- Closes the 400 V room at the rear of a robot's base and carries the two sockets for the cabinet's cables.
- Datum: y from the robot's centreline, z above the floor.
- Connector box: milled iron face out to y 160, from z 28 to 165, with M5 threads at y -13, 69.5 and 146, z 40 and 159. A foam gasket lies in a rebate between those two rows.
- A battery hatch fills the rest of the face, up to y -25.3.
- Bulkhead sockets, centred at z 100.5: size 16B at y 38, M4 screws 32 x 103 apart, insert 33 x 83; size 10B at y 101, M4 screws 32 x 83 apart, insert 33 x 63. Each has a flat gasket.
- Loads: plugging by hand and the drag of two heavy cables.
- Dust and spray; 200 a year.

Sockets and box fix all the holes, and what remains is a flat plate stiff enough to squeeze a gasket evenly. Laser-cut S235, tapped for the socket screws, does that with no tooling for 200 a year; paint keeps off rust. Paint alone, though, leaves the plate no sure contact with the connector box, which is earthed, and a loose 400 V core could make it live. Each of the six M5 screws therefore has a toothed contact washer under its head, which bites through the paint into the steel; the screw's thread then joins the plate to the box's iron. These screws go in without threadlocker, which could insulate the thread, and whenever the plate has been fitted, its earth is checked with a continuity test from bare steel on the plate to the box.

It is 4 mm thick. The M4 socket screws go straight into it, with nearly six turns of thread at 0.7 pitch, so no nuts have to be held inside the box.

The windows are 35 x 85 and 35 x 65 mm, 1 mm clear of the inserts all round. The outline covers the box's face, 184.7 x 137 mm, and stops 0.6 mm short of the hatch, so either can come off alone. Six 5.5 mm holes take the M5 screws outside the gasket, where the plate lands on iron and cannot be bowed by over-tightening.

The part in build123d (millimetres):

```python
"""Connector panel."""

import math
from typing import NamedTuple
from build123d import *

CORD = 2
SQUEEZED = 0.8
RING_ROOM = SQUEEZED * CORD
POINT = 140
METRIC = {3: (0.5, 3.4, 6.5, 5.5, 2.5), 4: (0.7, 4.5, 8, 7, 3), 5: (0.8, 5.5, 9.5, 8.5, 4), 6: (1, 6.6, 11, 10, 5),
          8: (1.25, 9, 14, 13, 6), 10: (1.5, 11, 17.5, 16, 8), 12: (1.75, 13.5, 19, 18, 10)}
BOX_END, BOX_HALF, BOX_LOW, BOX_TOP, BOX_WALL, BOX_ROOF = 333, 160, 42, 165, 12, 18
APRON_LOW = 28
PANEL_T = 4
PANEL_SEAM = -25
SOCKET_Y, SOCKET_LENGTHS = (38, 101), (103, 83)  # bulkhead housings 16B and 10B, and the long pitch of their screws
SOCKET_PITCH = 32
SOCKET_CUT = (35, -18)
BOARD_Y = -90
WAYS = {"+X": (1, 0, 0), "-X": (-1, 0, 0), "+Y": (0, 1, 0), "-Y": (0, -1, 0), "+Z": (0, 0, 1), "-Z": (0, 0, -1)}


def frame(at, way):
    """The plane at a point whose normal is way; its first axis is x, or y on a face across x."""
    return Plane(origin=at, x_dir=(0, 1, 0) if way[1] == "X" else (1, 0, 0), z_dir=WAYS[way])


def place(at, way="+Z", spin=0):
    return frame(at, way).location * Rot(0, 0, spin)


def point(axis, level, u, v):
    """A point at a level on an axis; u, v are the other two coordinates in the order x, y, z."""
    return {"X": (level, u, v), "Y": (u, level, v), "Z": (u, v, level)}[axis[-1]]


def corners_of(axis, level, du, dv, centre=(0, 0)):
    return [point(axis, level, centre[0] + i * du, centre[1] + j * dv) for i, j in ((1, 1), (-1, 1), (-1, -1), (1, -1))]


def corners(points):
    """For each corner (u, v, radius) of a closed outline: where its arc begins, its middle, where it ends."""
    found = []
    for before, here, after in zip(points[-1:] + points[:-1], points, points[1:] + points[:1]):
        p, radius = Vector(*here[:2]), here[2] if len(here) > 2 else 0
        a, b = (Vector(*before[:2]) - p).normalized(), (Vector(*after[:2]) - p).normalized()
        half = math.radians(a.get_angle(b)) / 2
        if not radius or half > 1.565:
            found.append((p, None, p))
        else:
            leg = radius / math.tan(half)
            found.append((p + a * leg, p + (a + b).normalized() * (radius / math.sin(half) - radius), p + b * leg))
    return found


def outline(points):
    """A closed line on the XY plane through (u, v) or (u, v, corner radius)."""
    arcs, edges = corners(list(points)), []
    for (start, middle, end), following in zip(arcs, arcs[1:] + arcs[:1]):
        if middle is not None:
            edges.append(Edge.make_three_point_arc(start, middle, end))
        if (following[0] - end).length > 1e-6:
            edges.append(Edge.make_line(end, following[0]))
    return Wire(edges)


def oblong(w, h, r=None, centre=(0, 0)):
    """Corners of a rectangle with round corners; without r, of a slot or a circle."""
    r = min(w, h) / 2 if r is None else r
    return [(centre[0] + i * w / 2, centre[1] + j * h / 2, r) for i, j in ((1, 1), (-1, 1), (-1, -1), (1, -1))]


def sketch(axis, level, points):
    plane = {"X": Plane.YZ.offset(level), "Y": Plane.XZ.offset(-level), "Z": Plane.XY.offset(level)}[axis[-1]]
    return plane * Face(outline(points))


def inset(points, by):
    """The outline with every side moved inward."""
    points = list(points)
    trio = list(zip(points[-1:] + points[:-1], points, points[1:] + points[:1]))
    sense = math.copysign(1, sum(a[0] * b[1] - a[1] * b[0] for a, b, _ in trio))
    moved = []
    for before, here, after in trio:
        a, b = (Vector(*here[:2]) - Vector(*before[:2])).normalized(), (Vector(*after[:2]) - Vector(*here[:2])).normalized()
        shift = Vector(-a.Y - b.Y, a.X + b.X) * (sense * by / (1 + a.dot(b)))
        radius = max(here[2] - by * math.copysign(1, sense * a.cross(b).Z), 0.5) if len(here) > 2 and here[2] else 0
        moved.append((here[0] + shift.X, here[1] + shift.Y, radius))
    return moved


def slab(axis, start, end, points, draft=0.0, mode=Mode.ADD):
    """An outline drawn from one level to another; with draft it narrows on the way."""
    if draft:
        return loft([sketch(axis, start, points), sketch(axis, end, inset(points, abs(end - start) * math.tan(math.radians(draft))))], ruled=True, mode=mode)
    return extrude(sketch(axis, start, points), amount=abs(end - start), dir=Vector(WAYS["+" + axis[-1]]) * math.copysign(1, end - start), mode=mode)


def turned(profile, axis="Z", centre=(0, 0), mode=Mode.ADD):
    """A profile (radius, level, corner radius) revolved about an axis."""
    at = frame(point(axis, 0, *centre), "+" + axis[-1])
    return revolve(at * (Plane.XZ * Face(outline(profile))), axis=Axis(at.origin, at.z_dir), mode=mode)


class Holes(NamedTuple):
    """Drilled holes whose mouths lie at spots on a face that looks along way."""
    way: str
    spots: list
    d: float
    depth: float
    through: bool = False
    tap: float = 0
    thread: float = 0  # its length
    pitch: float = 0
    sink: tuple = ()  # counterbore: diameter, depth
    ream: bool = False
    tip: float = POINT


class BackFace(NamedTuple):
    """A ring-shaped face that looks away from the spindle, cut by a disc cutter; at lies on it."""
    way: str
    at: tuple
    inner: float
    outer: float
    width: float
    inside: bool = False  # reached through the bore
    lead: float = 0  # a seat that opens away from the spindle has a chamfer there


class Groove(NamedTuple):
    """The groove of an O-ring in a face."""
    way: str
    at: tuple
    inner: float
    outer: float
    depth: float = RING_ROOM


def tapped(way, spots, size, length, through=False, pitch=0):
    pitch = pitch or METRIC[size][0]
    return Holes(way, spots, round(size - pitch, 1), through or length + 3 * pitch, bool(through), size, length, pitch)


def clearance(way, spots, size, depth, sink=0):
    return Holes(way, spots, METRIC[size][1], depth, True, sink=(METRIC[size][2], sink) if sink else ())


def cutter(cut):
    """What one cut takes away, with its mouth at the origin and the tool coming from +z."""
    with BuildPart() as tool:
        if isinstance(cut, Holes):
            r, steps = cut.d / 2, []
            if cut.sink:
                steps += [(cut.sink[0] / 2, 0), (cut.sink[0] / 2, -cut.sink[1])]
            if cut.tap:
                steps += [(cut.tap / 2, steps[-1][1] if steps else 0), (cut.tap / 2, -cut.thread)]
            if cut.thread < cut.depth:
                steps += [(r, steps[-1][1] if steps else 0), (r, -cut.depth)]
            turned([(0, 0), *steps, (0, -cut.depth - (0 if cut.through else r / math.tan(math.radians(cut.tip / 2))))])
        elif isinstance(cut, (BackFace, Groove)):
            depth, lead = (cut.depth, 0) if isinstance(cut, Groove) else (cut.width, cut.lead)
            mouth = [(cut.outer / 2, lead - depth)] * bool(lead) + [(cut.outer / 2 + lead, -depth)]
            turned([(cut.inner / 2, 0), (cut.outer / 2, 0), *mouth, (cut.inner / 2, -depth)])
        elif cut.w == cut.h == 2 * cut.r:
            mouth = [(cut.r + cut.lead, 0), (cut.r, -cut.lead)] if cut.lead else [(cut.r, 0)]
            turned([(0, 0), *mouth, (cut.r, -cut.depth), (0, -cut.depth)])
        else:
            slab("Z", 0, -cut.depth, oblong(cut.w, cut.h, cut.r))
    return tool.part


def machine(cuts):
    """Takes the cuts out of the part that is being built."""
    tools = [(cut, cutter(cut)) for cut in cuts]
    for cut, tool in tools:
        if not isinstance(cut, Holes):
            add(place(cut.at, cut.way) * tool, mode=Mode.SUBTRACT)
    if drills := [place(at, cut.way) * tool for cut, tool in tools if isinstance(cut, Holes) for at in cut.spots]:
        add(drills, mode=Mode.SUBTRACT)


BOX_Z = (BOX_LOW + BOX_TOP) / 2
ROOM_Z = BOX_Z + (BOX_WALL - BOX_ROOF) / 2
PANEL_HOLES, HATCH_HOLES = ([(y, z) for y in (PANEL_SEAM + way * 12, middle, way * (BOX_HALF - 14)) for z in (APRON_LOW + 12, BOX_TOP - 6)]
                            for way, middle in ((1, sum(SOCKET_Y) / 2), (-1, BOARD_Y)))
PANEL, HATCH = ([(PANEL_SEAM + way * 0.3, APRON_LOW, 1), (way * BOX_HALF, APRON_LOW, 6), (way * BOX_HALF, BOX_TOP, 6), (PANEL_SEAM + way * 0.3, BOX_TOP, 1)] for way in (1, -1))
SOCKET_Z = ROOM_Z
PANEL_WINDOWS = [oblong(SOCKET_CUT[0], length + SOCKET_CUT[1], 2, (y, SOCKET_Z)) for y, length in zip(SOCKET_Y, SOCKET_LENGTHS)]
PANEL_BACK = BOX_END
PANEL_FACE = PANEL_BACK + PANEL_T
PANEL_CUTS = [
    PANEL_SCREWS := clearance("+X", [(PANEL_FACE, y, z) for y, z in PANEL_HOLES], 5, PANEL_T),  # a toothed washer under each head earths the painted plate
    SOCKET_SCREWS := tapped("+X", [p for y, length in zip(SOCKET_Y, SOCKET_LENGTHS) for p in corners_of("X", PANEL_FACE, SOCKET_PITCH / 2, length / 2, (y, SOCKET_Z))], 4, PANEL_T, PANEL_T),
]

with BuildPart() as panel:
    slab("X", PANEL_BACK, PANEL_FACE, PANEL)
    for window in PANEL_WINDOWS:
        slab("X", PANEL_BACK, PANEL_FACE, window, mode=Mode.SUBTRACT)
    machine(PANEL_CUTS)

result = panel.part
```
